Datum: where the bend axis (y) crosses the twist axis (x, toward the tool).
- Joins a robot wrist's bend reducer to its twist reducer; 400 a year.
- Bend output: face at y −22, 76 mm hub entering 3 mm. Eight M5 on 57, every 32° from 68° (x is 0°, z is 90°), and a 5 mm dowel on the same circle at 36°.
- Twist reducer: face at x 98, 64 mm spigot, 28.5 mm deep, twelve M3 on 74. A guard ring over it has twelve M4 on 96.
- Bevel gears at the crossing need a 32 mm room. Their cross shaft ends in a 16 × 5 mm bearing at y 14. A 32 mm coupling lies behind the twist reducer.
- Hose holder: M6 on the bend axis, far side.
- The fixed head, 174 mm across, ends at y −42; its reducer, 115 mm across, ends at y −28. The head has a zero notch, 5 mm wide at x 66, from z 33 out over its rim; one in this part lines up with it when the bend stands at zero.
- 96 N m bending and 34 N m twisting at peak. Greased inside, coolant outside.

Two crossing bores and a closed grease room call for a casting. A356 keeps the arm's far end light, and one angled sand core makes both passages.

A barrel of 88 mm lies along the bend axis. It runs into a round body of 112 mm along the twist axis, which leaves 6 mm outside the guard ring's screws. The side toward the head is cut back to about y −39, and to y −25 over the reducer's flange, so it swings past both. That cut passes close behind the two guard ring holes nearest the head: drilled 9.8 mm deep, as a common tap needs, they would break out of its face by up to 0.4 mm and let coolant in. So the ring's holes are 8 mm deep, flat-bottomed and finished with a bottoming tap. That leaves 1.4 mm of metal, and 6.6 mm of full thread for screws that enter only 6 mm.

The bend screws can't be reached from the reducer's side. They go in from the far side through deep counterbores, with their heads at y 21 and 43 mm of metal under them.

The hub's 76 mm seat, the gear room and the cross shaft's bearing are bored from one side, so they share an axis. The twist reducer's seat and the coupling's room are bored from the tool end.

The model, in build123d:

```python
"""Wrist body."""

import math
from collections import namedtuple
from functools import cache
from build123d import *

Cut = namedtuple("Cut", "kind side top depth d points")
Reducer = namedtuple("Reducer", "od flange pcd count screw body back face hub taps bore ratio")
Ring = namedtuple("Ring", "bore od width")


def polar(radius, angle, centre=(0, 0)):
    return (centre[0] + radius * math.cos(math.radians(angle)), centre[1] + radius * math.sin(math.radians(angle)))


def circle_of(pcd, count, first=0, centre=(0, 0)):
    return tuple(polar(pcd / 2, first + 360 * k / count, centre) for k in range(count))


def oblong(u0, u1, v0, v1, radius=0):
    return [(u0, v0, radius), (u1, v0, radius), (u1, v1, radius), (u0, v1, radius)]


def bends(corners):
    """For each corner: its point, its radius, and the ways to the corner before and the corner after."""
    points = [Vector(*c[:2]) for c in corners]
    for k, p in enumerate(points):
        yield p, (*corners[k], 0)[2], (points[k - 1] - p).normalized(), (points[(k + 1) % len(points)] - p).normalized()


def inset(corners, wall):
    """An anticlockwise outline, moved inward all round."""
    moved = []
    for p, radius, back, on in bends(corners):
        sine = on.cross(back).Z
        q = p + (back + on) * (wall / sine)
        moved.append((q.X, q.Y, radius and max(radius - math.copysign(1, sine) * wall, 3)))
    return moved


def sign(side):
    return 1 if side[0] == "+" else -1


def spot_faced(side, at, d, points=((0, 0),), kind="pocket"):
    """Round faces milled down to a level; on a "boss" the cutter may run over the rim."""
    return Cut(kind, side, at + sign(side) * FACE_RISE, FACE_RISE, d, points)


def bored(side, top, bottom, d, at=(0, 0), kind="seat"):
    """A "seat" is an H7 bore with a lead-in; a "pocket" only gives room."""
    return Cut(kind, side, top, abs(top - bottom), d, (at,))


def tapped(side, top, size, points, depth=None):
    return Cut("tap", side, top, depth or 2 * size, size, points)


def cleared(side, top, depth, size, points):
    return Cut("drill", side, top, depth, CLEARANCE[size], points)


def sunk(side, top, depth, size, points):
    return Cut("pocket", side, top, depth, COUNTERBORE[size], points)


def zero_notch(side, at, inner, outer):
    """A notch in a face, out over its rim. The notches of two links line up under a gauge blade when their axis stands at zero."""
    return Cut("slot", side, at + sign(side), NOTCH_DEPTH + 1, NOTCH_W, [inner, outer])


PITCH = {3: 0.5, 4: 0.7, 5: 0.8, 6: 1, 8: 1.25, 10: 1.5, 12: 1.75, 16: 1.5}  # M16 is a fine thread
CLEARANCE = {3: 3.4, 4: 4.5, 5: 5.5, 6: 6.6, 8: 9, 10: 11, 12: 13.5, 16: 22}
COUNTERBORE = {3: 6.5, 4: 8, 5: 10, 6: 11, 8: 15, 10: 18, 12: 26}
DRAFT = 1
FACE_RISE = 8
LEAD_IN = 0.5
EDGE_BREAK, EDGE_ASIDE = 0.5, 1  # the chamfer on a cut edge that a hand meets, and how far the cutter's point runs beside that edge
FLOAT = 0.5  # room behind a shaft's second bearing, whose outer ring slides in its seat
NOTCH_W, NOTCH_DEPTH = 5, 3
WRIST_BOLTS, WRIST_DOWEL = tuple(polar(28.5, 68 + 32 * k) for k in range(8)), polar(28.5, 36)
FLANGE_BOLTS = tuple(polar(20, a) for a in (120, 150, 210, 240, 300, 330))
J5 = Reducer(115, 8, 102, 8, 4, 90, 6, 20, 76, ((5, WRIST_BOLTS),), 30, 80)
J6 = Reducer(84, 7, 74, 12, 3, 64, 28.5, 20, 54, ((3, FLANGE_BOLTS),), 24, 50)
B688 = Ring(8, 16, 5)
HEAD_IN = -42
J5_ZERO = (66, 33)
J5_FACE, J6_SEAT, WRIST_D, WRIST_BARREL, WRIST_FAR = HEAD_IN + J5.face, 98, 112, 88, 36
RING_SCREWS = circle_of(96, 12, 15)
WRIST_PLUG = (60, 0)
WRIST_HOLDER_Y = WRIST_FAR - 1.5
WRIST_CUTS = {
    "bend pilot": bored("-Y", J5_FACE - 3, J5_FACE, J5.hub),
    "mitre chamber": bored("-Y", J5_FACE, 14, 32, kind="pocket"),
    "cross shaft bearing": bored("-Y", 14, 19 + FLOAT, B688.od),
    "bearing relief": bored("-Y", 19 + FLOAT, 21, 13, kind="pocket"),
    "counterbores": sunk("+Y", WRIST_D / 2, WRIST_D / 2 - 21, 5, WRIST_BOLTS),
    "bend screws": cleared("-Y", J5_FACE, 43, 5, WRIST_BOLTS),
    "bend dowel": Cut("ream", "-Y", J5_FACE, 8, 5, [WRIST_DOWEL]),
    "bend zero notch": zero_notch("-Y", HEAD_IN + 2.5, J5_ZERO, (J5_ZERO[0], 45)),
    "holder face": spot_faced("+Y", WRIST_HOLDER_Y, 30),
    "holder screw": tapped("+Y", WRIST_HOLDER_Y, 6, [(0, 0)], 7.5),
    "grease way": Cut("drill", "+Y", WRIST_D / 2, 40, 5, [WRIST_PLUG]),
    "grease plug": tapped("+Y", WRIST_D / 2, 6, [WRIST_PLUG], 9),
    "reducer face": spot_faced("+X", J6_SEAT, WRIST_D + 4, kind="boss"),
    "reducer pilot": bored("+X", J6_SEAT, J6_SEAT - J6.back - 0.5, J6.body),
    "coupling room": bored("+X", J6_SEAT - J6.back - 0.5, 50, 38, kind="pocket"),
    "pinion way": Cut("drill", "+X", 50, 42, 24, [(0, 0)]),
    "reducer bolts": tapped("+X", J6_SEAT, 3, circle_of(J6.pcd, J6.count)),
    "ring screws": Cut("bottoming tap", "+X", J6_SEAT, 6.6, 4, RING_SCREWS),  # flat-bottomed at 8 deep, short of the cut that clears the head
}


def level(axis, at):
    return {"X": Plane.YZ.offset(at), "Y": Plane.XZ.offset(-at), "Z": Plane.XY.offset(at)}[axis]


def spot(axis, at, point):
    return level(axis, at).from_local_coords(tuple(point[:2]))


def toward(side):
    return Vector(*(sign(side) * (side[1] == axis) for axis in "XYZ"))


def facing(side, at, point=(0, 0), turn=0):
    """A place on a level whose z points to that side."""
    return Location(Plane(spot(side[1], at, point), level(side[1], 0).x_dir, toward(side))) * Rot(0, 0, turn)


def arcs(corners):
    """Start, middle and end of each corner's round."""
    for p, radius, back, on in bends(corners):
        half = math.radians(back.get_angle(on)) / 2
        leg = radius / math.tan(half)
        yield p + back * leg, p + (back + on).normalized() * (radius / math.sin(half) - radius), p + on * leg


def outline(plane, shape, at=(0, 0)):
    """The sketch of a list of corners, or of a diameter."""
    with BuildSketch(plane) as sketch:
        if isinstance(shape, list):
            rounds = list(arcs(shape))
            with BuildLine():
                for k, (start, middle, end) in enumerate(rounds):
                    Line(rounds[k - 1][2], start)
                    if (end - start).length > 0:
                        ThreePointArc(start, middle, end)
            make_face()
        else:
            with Locations(tuple(at[:2])):
                Circle(shape / 2)
    return sketch.sketch


def prism(axis, start, end, shape, at=(0, 0)):
    with BuildPart() as part:
        extrude(outline(level(axis, start), shape, at), end - start, dir=toward("+" + axis))
    return part.part


def drafted(axis, start, end, shape, at=(0, 0), edge=0, angle=DRAFT):
    """A prism that narrows from the parting at start, with a round edge at its end."""
    pull = toward("+" + axis) * math.copysign(1, end - start)
    with BuildPart() as part:
        extrude(outline(level(axis, start), shape, at), abs(end - start), dir=pull)
        walls = [f for f in part.faces() if abs(f.normal_at().dot(pull)) < 0.5]
        draft(walls, Plane(level(axis, start).origin, z_dir=pull), angle)
        if edge:
            fillet(part.faces().sort_by(Axis((0, 0, 0), pull))[-1].edges(), edge)
    return part.part


def parted(axis, low, high, shape, at=(0, 0), edge=0, parting=0):
    """A prism with draft to both sides of the parting."""
    with BuildPart() as part:
        add(drafted(axis, parting, low, shape, at, edge))
        add(drafted(axis, parting, high, shape, at, edge))
    return part.part


def spun(axis, corners, at=(0, 0)):
    """An outline of (radius, level) revolved about an axis."""
    place = Plane(facing("+" + axis, 0, at))
    with BuildPart() as part:
        revolve(outline(Plane(place.origin, place.x_dir, -place.y_dir), corners), Axis(place.origin, place.z_dir))
    return part.part


def cutters(cut):
    """The solids that a cut takes away."""
    axis, out = cut.side[1], sign(cut.side)
    top, floor, r = cut.top, cut.top - out * cut.depth, cut.d / 2
    if cut.kind in ("face", "shelf"):
        return [prism(axis, top, floor, cut.points)]
    if cut.kind == "slot":
        a, b = (Vector(*p) for p in cut.points)
        with BuildPart() as slot:
            with BuildSketch(level(axis, top)):
                SlotCenterPoint((a + b) / 2, b, cut.d)
            extrude(amount=cut.depth, dir=-toward(cut.side))
        return [slot.part]
    if cut.kind == "rim" and cut.d:
        return [spun(axis, [(r - EDGE_BREAK, top), (r + EDGE_ASIDE, floor), (r + EDGE_ASIDE + cut.depth, top)], cut.points[0])]
    if cut.kind == "rim":
        with BuildPart() as rim:
            add(prism(axis, top, floor, inset(cut.points, -2 * EDGE_ASIDE)))
            add(drafted(axis, floor, top, inset(cut.points, -EDGE_ASIDE), angle=45), mode=Mode.SUBTRACT)
        return [rim.part]
    if cut.kind == "mouth":
        return [drafted(axis, top, floor, inset(cut.points, -EDGE_BREAK), angle=45)]
    if cut.kind == "edge":
        a, b = (spot(axis, top, p) for p in cut.points)
        with BuildPart() as vee:
            with BuildSketch(Plane(a, toward(cut.side), b - a)):
                RegularPolygon(cut.depth, 4)
            extrude(amount=(b - a).length)
        return [vee.part]
    if cut.kind in ("back", "spigot"):  # the far side of a flange, or the outside of a neck, in to d
        return [spun(axis, oblong(r, r + 18, top, floor), cut.points[0])]
    wall = [(r, top), (r, floor)]
    if cut.kind == "seat":
        wall = [(r + LEAD_IN, top), (r, top - out * LEAD_IN), (r, floor)]
    elif cut.kind in ("tap", "bottoming tap"):
        pitches = 4 if cut.kind == "tap" else 2  # room for the tap's lead, under the full thread
        wall += [(tap_drill(cut.d) / 2, floor), (tap_drill(cut.d) / 2, floor - out * pitches * PITCH[cut.d])]
    elif cut.kind == "ream":
        wall += [(r - 0.1, floor), (r - 0.1, floor - out)]
    tool = spun(axis, [(0, top), *wall, (0, wall[-1][1])])
    return [Pos(spot(axis, 0, p)) * tool for p in cut.points]


def machine(cuts):
    add([tool for cut in cuts.values() for tool in cutters(cut)], mode=Mode.SUBTRACT)


def machine_at(places, *cuts):
    """Cuts that slant: each is given from its own place."""
    add([place * tool for place in places for cut in cuts for tool in cutters(cut)], mode=Mode.SUBTRACT)


def tap_drill(size):
    return round(size - PITCH[size] + 0.01, 1)


@cache
def wrist_body_skin():
    with BuildPart() as skin:
        add(spun("X", [(0, 0), (30, 1), (WRIST_D / 2, 42, 20), (WRIST_D / 2, J6_SEAT + 6), (0, J6_SEAT + 6)]))
        add(parted("Y", -70, 70, oblong(-20, J6_SEAT + 3.5, -70, 70)), mode=Mode.INTERSECT)
        add(drafted("Y", 0, J5_FACE - 4, WRIST_BARREL))
        add(drafted("Y", 0, WRIST_FAR, WRIST_BARREL, edge=8))
        add(spun("Y", [(0, J5_FACE - 3), (61, J5_FACE - 3), (62, HEAD_IN + 3), (89, HEAD_IN + 2, 3), (90, -70), (0, -70)]), mode=Mode.SUBTRACT)  # clears the head
    return skin.part


def wrist_body_rooms():
    with BuildPart() as room:
        add(spun("X", [(0, 0), (9, 0), (9, 53), (16, 53), (16, 72), (29, 72), (29, J6_SEAT + 40), (0, J6_SEAT + 40)]))
        add(prism("Y", J5_FACE - 25, 11, 26))
    return [room.part]


skin = wrist_body_skin()
rooms = wrist_body_rooms()
cuts = WRIST_CUTS
slanted = ()

with BuildPart() as part:
    add(skin)
    for room in rooms:
        add(room, mode=Mode.SUBTRACT)
    machine(cuts)
    for holes in slanted:
        machine_at(*holes)

result = part.part
```
